- Gives a satellite antenna the conducting surface that it needs beneath it, at least 110 mm across, and fixes it to the top of a robot's tower.
- The antenna has a round foot, 62 mm across, and weighs 130 g. Two M3 threads, 7.5 mm deep, stand 25 mm from its axis on opposite sides. Its screws are 8 mm long, with 5.5 mm heads, and go in from below.
- It rests on a bar 40 mm wide with an M8 slot along its middle. The M8 screws have 14 mm heads.
- The antenna's axis is over the slot.
- Always outdoors. The surface should stay bare metal for good.
- One per robot, 20 a year.

A surface that stays bare outdoors points to stainless steel: 304 needs no coating. I cut a flat disc by laser from 2 mm sheet and tumble it to take off the burrs.

The bar decides how the antenna is turned. Its two M3 screws sit across the bar, 25 mm from the axis, so their heads clear the 20 mm half-width by about 2 mm and need no pockets. Through 2 mm of sheet, 8 mm screws enter the antenna by 6 mm of its 7.5 mm thread.

The M8 screws lie along the slot, 54 mm from the axis. Their heads clear the antenna's foot by 16 mm, which leaves room for a key. They also set the diameter: 128 mm covers the heads with 3 mm to spare and exceeds the 110 mm that the antenna asks for.

CAD program (build123d, mm):

```python
"""Ground disc."""

from build123d import *

CLEAR = {3: 3.4, 4: 4.5, 5: 5.5, 6: 6.6, 8: 9, 10: 11, 12: 13.5}
DISC = (128, 2)
DISC_SCREW_PITCH = 108
PUCK_SCREWS = [(0, -25), (0, 25)]


def pair(pitch, at=(0, 0)):
    """Two points along x."""
    return [(at[0] + s * pitch / 2, at[1]) for s in (-1, 1)]


def holes(d, points):
    """Round holes, to be taken from a sketch."""
    with BuildSketch() as sketch:
        with Locations(*points):
            Circle(d / 2)
    return sketch.sketch


with BuildPart() as disc:
    with BuildSketch():
        Circle(DISC[0] / 2)
        add(holes(CLEAR[8], pair(DISC_SCREW_PITCH)), mode=Mode.SUBTRACT)
        add(holes(CLEAR[3], PUCK_SCREWS), mode=Mode.SUBTRACT)
    extrude(amount=DISC[1])

result = disc.part
```
